Bottles and flasks stand for days at 5 to 50 °C in our incubator's chamber. This part forms its side walls, floor and ceiling. x is from the middle, y back from the front edge.

- **Back:** a flat plate closes the liner at y = 460.
- **Volume:** at least 135 L before an air baffle at y = 389.
- **Shell:** 658 wide and 830 high inside. Leave 60 mm for foam at the sides, 45 above and below.
- **Front edge:** sits in a trim's groove, 2.1 mm wide.
- **Soft sleeves, foam-tight:** 14 mm, ceiling, (-130, 425), (130, 425), (-120, 120); 20 mm, floor, (-220, 425).
- **Gutter:** square-ended, across the rear, its low end 33 mm above the floor.
- **Load:** four shelf uprights on the side walls at y = 50 and 350 carry 46 kg, 113 N each. A lamp hangs from the ceiling.

It is wiped with water or 70% ethanol, and dirt must find no corners. 1000 a year.

Ethanol, condensation and wiping call for stainless 304. I use 0.8 mm sheet, because the foam behind supports it and the uprights bring only 113 N each.

The inside is 530 × 730 mm. In front of the baffle that gives 5.3 × 7.3 × 3.89 = 150 L, and it leaves 63 mm for foam at the sides and 49 mm above and below.

The four corners are coves of 30 mm radius, so a cloth reaches into them. They end 3 mm below the gutter, whose square ends then meet flat wall. The joint with the back plate alone would be a square corner, 2.5 m long all round, where dirt can lodge, so a smooth silicone fillet of 4 mm radius runs along that whole joint, laid after passivation. The gutter leaves at least 33 mm above the floor for the nozzle and the smoothing tool. At 6 mm radius the fillet would touch the baffle's side flanges, whose upper rear corners stand 1.8 mm from the plate and 1.7 mm from the coves. 

The wrap is one laser-cut blank, rolled at the coves and welded along a single seam. I put the seam in the ceiling, where spills don't lie on it. The steel is passivated after welding.

Sleeve holes are 1 mm smaller than the sleeves: 13 mm in the ceiling and 19 mm in the floor. The edges grip the soft tubes and keep the foam out of the chamber.

The model, in FreeCAD:

```python
"""Liner."""

import FreeCAD as App
import Part
from FreeCAD import Vector

SS = 0.8
CH_W = 530
CH_H = 730
COVE = 30
BACK_Y = 460
SLEEVE_D = 14
DRAIN_SLEEVE_D = 20
SLEEVE_GRIP = 1
LAMP_Y = 120
LAMP_LEAD = -120
PROBE, BULB, DRAIN = (-130, 425), (130, 425), (-220, 425)
CEILING_HOLES = [PROBE, BULB, (LAMP_LEAD, LAMP_Y)]


def drill(shape, z, points, d, reach=6):
    tools = [Part.makeCylinder(d / 2, 2 * reach, Vector(x, y, z - reach)) for x, y in points]
    return shape.cut(tools)


def rounded_block(width, height, radius, start, end):
    block = Part.makeBox(width, end - start, height, Vector(-width / 2, start, -height / 2))
    corners = [e for e in block.Edges if abs(e.Vertexes[0].Y - e.Vertexes[1].Y) > 1e-6]
    return block.makeFillet(radius, corners)


def slab(outline, start, end, window=None):
    """An upright plate or frame with round corners, each outline given as width, height and radius."""
    plate = rounded_block(*outline, start, end)
    if window:
        plate = plate.cut(rounded_block(*window, start, end))
    return plate


def mouth(grow):
    return CH_W + 2 * grow, CH_H + 2 * grow, COVE + grow


# The sheet alone: after passivation, a silicone fillet of 4 mm radius is laid along the whole joint with the back plate
part = slab(mouth(SS), 0, BACK_Y, mouth(0))
part = drill(part, CH_H / 2, CEILING_HOLES, SLEEVE_D - SLEEVE_GRIP)
part = drill(part, -CH_H / 2, [DRAIN], DRAIN_SLEEVE_D - SLEEVE_GRIP)

result = part
Part.show(result)
```
